Link the shoulder casting of a robot arm to its elbow casting. Both castings have a round socket of 79 mm bore in a 94 mm boss. Measured from the floor of the shoulder's socket, that socket's mouth is at 21 mm, the elbow socket's mouth at 233 mm and its floor at 256 mm. Each boss has four countersunk holes for M3 x 10 screws, whose heads lie 1 mm under its skin; the holes are 9 mm inside its mouth, at 65, 115, 245 and 295 degrees round the axis. Three wires, up to 2.8 mm thick, run through the middle and must not chafe. The link sees up to 250 N m of bending when the arm accelerates and about 125 N m at rest; 880 mm out from the shoulder joint's axis, which lies 74 mm behind the floor of the shoulder's socket, the tool should sag by less than 1 mm from this piece. It is in plain view in a laboratory. 40 a year.

Sag decides the section. I turn an 80 mm tube with a 4 mm wall from 6061-T6: 125,000 x 256 / (69,000 x 691,000) = 0.00067 rad. The tube's middle is 880 - 74 - 128 = 678 mm from the tool, which so sags by 0.45 mm.

Both ends are turned down to 78.88 mm, which leaves 0.06 mm all round for adhesive in the 79 mm sockets. The tube is 256 mm long and bottoms on both floors, and its shoulders stay 0.3 mm off the mouths so that they never stop it early. Over the shorter socket, 21 mm deep, 250 N m puts 250,000 / (π x 39.5² x 21) = 2.4 MPa of shear into the bond, which is modest for a structural epoxy.

Four M3 threads at each end match the bosses' holes. They hold the tube in line while the bond cures and back it up afterwards. The wall at the seat is 3.44 mm, about seven turns of thread. The bore's ends are chamfered 0.5 mm for the wires.

CAD program (CadQuery, mm):

```python
"""Upper arm tube."""

import math
import cadquery as cq

EDGE = 0.5  # lead-in chamfer, and the break of an edge that a hand meets
BOND = 0.06  # play of a bonded seat
UPPER_ARM = 390
TUBE_D, TUBE_WALL, TUBE_SEAT = 80, 4, 79
TUBE_SCREW_ANGLES = (65, 115, 245, 295)
TUBE_SCREW_IN = 9
TUBE_SCREW_M = 3
SHOULDER_BOSS_X, SHOULDER_FLOOR = 95, 74
ELBOW_BOSS_X, ELBOW_FLOOR = 83, 60

length = UPPER_ARM - SHOULDER_FLOOR - ELBOW_FLOOR
first = SHOULDER_BOSS_X - SHOULDER_FLOOR
second = length - (ELBOW_BOSS_X - ELBOW_FLOOR)
a, b = first + 0.3, second - 0.3
bore = TUBE_D / 2 - TUBE_WALL
seat = TUBE_SEAT / 2 - BOND
levels = (first - TUBE_SCREW_IN, second + TUBE_SCREW_IN)

result = (
    cq.Workplane("XZ")
    .polyline([
        (bore, 0), (seat, 0), (seat, a), (TUBE_D / 2, a),
        (TUBE_D / 2, b), (seat, b), (seat, length), (bore, length),
    ])
    .close()
    .revolve(360, (0, 0, 0), (0, 1, 0))
    .faces("<Z or >Z")
    .edges()
    .chamfer(EDGE)
)

for angle in TUBE_SCREW_ANGLES:
    outward = (math.cos(math.radians(angle)), math.sin(math.radians(angle)), 0)
    screws = (
        cq.Workplane(cq.Plane(origin=(0, 0, 0), xDir=(0, 0, 1), normal=outward))
        .pushPoints([(z, 0) for z in levels])
        .circle(TUBE_SCREW_M / 2)
        .extrude(TUBE_D / 2 + 1)
    )
    result = result.cut(screws)
```
